The gate shuts a vacuum valve's 100 mm port. Datum: valve mid-plane and gate centre, x toward closing.

The flat seat, 100.8 to 113.8 mm across, is level with the channel wall at 11 mm. The gate carries a rubber bead 2.6 mm high and wide, mean diameter 106 mm. It must clear the wall by 1 mm while sliding and overlap the seat by 0.8 mm when locked.

Six 6 mm balls, crowns 6 mm up, start at (22.5, ±17), (−7, ±34) and (−32, ±17). Rolling 10.5 mm toward +x, they lift the gate 1.9 mm and must hold it there without air. A second plate opposite, its rim starting 9.1 mm from the mid-plane, is spread equally until it bears on the wall there; plates and balls float together between the walls. 785 N is available, and the seal needs 1.1 kN.

A 38 × 6 mm strap crosses the inner face, with a 5 × 1 mm spring tip between them.

Pressure can push the gate off its seat with 1.41 kN. Ungreased, 200 °C; 1,000 a year.

Ramps, dish and rim can all be shallow forms in one sheet, so the gate is a laser-cut 316L disc of 110 mm, pressed from 3 mm. The rim is faced afterwards, to set the seal's height.

- **Detents:** 1.9 mm deep. With the balls in them the bead's top is at 10 mm, 1 mm off the wall.
- **Ramps:** they flatten over an 18 mm radius. The two plates have 1 + 1.9 = 2.9 mm to take up between them, so the seal begins to squeeze after about 1.45 mm of lift, where the slope is about 12°, and both plates need at most 2 × 1,100 × tan 12° = 470 N.
- **Dips:** 0.05 mm deep at the end of the roll. The seal's own force keeps the balls there without air.
- **Rim:** raised 0.3 mm. Without that, the 0.8 mm overlap would be 0.5 mm.
- **Thickness:** I estimate that the two plates flex 0.2 mm, leaving 0.6/2.6 = 23% squeeze, to be tested. On average a ball carries 1,410/6 = 235 N from the pressure.
- **Arch:** 2.5 mm high at the centre, it gives the spring tip room above the strap.

CAD program (build123d, mm):

```python
"""Gate. z = 0 is its flat inner face, 4.1 mm above the valve's mid-plane while the balls lie in the detents."""

from math import acos, degrees, radians, tan
from build123d import *

LOCK = 10.5
PLATE_D, RIM_R, DISH_BEND = 110, 49.5, 3
GATE_RISE = 0.3
GATE_SLOPE = 12
PLATE_T = 3  # stiff enough to keep the seal squeezed against 1.6 bar
LIFT = 1.9
BALLS = [(x, s * y) for x, y in ((22.5, 17), (-7, 34), (-32, 17)) for s in (1, -1)]
DETENT_R, DETENT_BLEND = 5, 7
CREST_R, RUN_OUT = 18, 0.02  # the ramp flattens out over this radius while the seal is squeezed
RAMP = degrees(acos(1 - (LIFT + RUN_OUT) / (CREST_R + DETENT_R)))
DIP, DIP_R = 0.05, 20  # past the crest each ball drops into a coined dip, which keeps the valve locked without air
ARCH_R, ARCH_H, ARCH_W, BLEND = 15.5, 2.5, 11.5, 1.5
INNER_BLEND = 3.5
UP = (Align.CENTER, Align.CENTER, Align.MIN)
DOWN = (Align.CENTER, Align.CENTER, Align.MAX)


def plate_form(rise, slope, skin, radius=PLATE_D / 2):
    """All that lies under a pressed plate's inner face (skin 0) or outer face (skin = PLATE_T)."""
    knee = RIM_R - skin * tan(radians(slope / 2))
    foot = knee - rise / tan(radians(slope))
    with BuildPart() as detent:  # a drop, whose hollow tail is the ball's ramp
        with BuildSketch(Plane.YZ * Rot(0, 0, -90)):
            Circle(DETENT_R + skin)
        revolve(axis=Axis((0, 0, CREST_R + DETENT_R), (0, -1, 0)), revolution_arc=RAMP)
        Sphere(DETENT_R + skin, 0, 90, rotation=(0, -90, 180), align=UP)
    with BuildPart() as p:
        with BuildSketch(Plane.XZ) as s:
            Polygon((0, -35), (radius, -35), (radius, rise + skin), (knee, rise + skin), (foot, skin), (0, skin), align=None)
            fillet(s.vertices().sort_by_distance((foot, skin))[0], DISH_BEND + PLATE_T - skin)
            fillet(s.vertices().sort_by_distance((knee, rise + skin))[0], DISH_BEND + skin)
        revolve(axis=Axis.Z)
        with Locations(*[Pos(x, y, LIFT - DETENT_R) * Rot(0, RAMP, 0) for x, y in BALLS]):
            add(detent.part)
        with BuildSketch(Plane.XY.offset(ARCH_H - ARCH_R)):  # the arch gives the spring's tip room over the strap
            half, crown = ARCH_W / 2 + skin * tan(radians(22.5)), ARCH_R + skin
            Polygon((0, -half - 5), (crown - 5, -half - 5), (crown, -half), (crown, half), (crown - 5, half + 5), (0, half + 5), align=None)
        revolve(axis=Axis((0, 0, ARCH_H - ARCH_R), (0, 1, 0)))
        fillet([e for e in p.edges().filter_by(GeomType.CIRCLE) if abs(e.radius - crown) < 0.01], BLEND + skin)
        *drops, arch = p.faces().filter_by(Plane.XY).sort_by(Axis.Z)[1].inner_wires().sort_by(SortBy.LENGTH)
        fillet([e for drop in drops for e in drop.edges()], DETENT_BLEND - skin)
        fillet(arch.edges(), BLEND if skin else INNER_BLEND)
        if not skin:
            with Locations(*[(x + LOCK, y, DIP) for x, y in BALLS]):
                Sphere(DIP_R, 80, 90, align=DOWN)
    return p.part


with BuildPart() as p:
    add(plate_form(GATE_RISE, GATE_SLOPE, PLATE_T))
    add(plate_form(GATE_RISE, GATE_SLOPE, 0), mode=Mode.SUBTRACT)

result = p.part
```
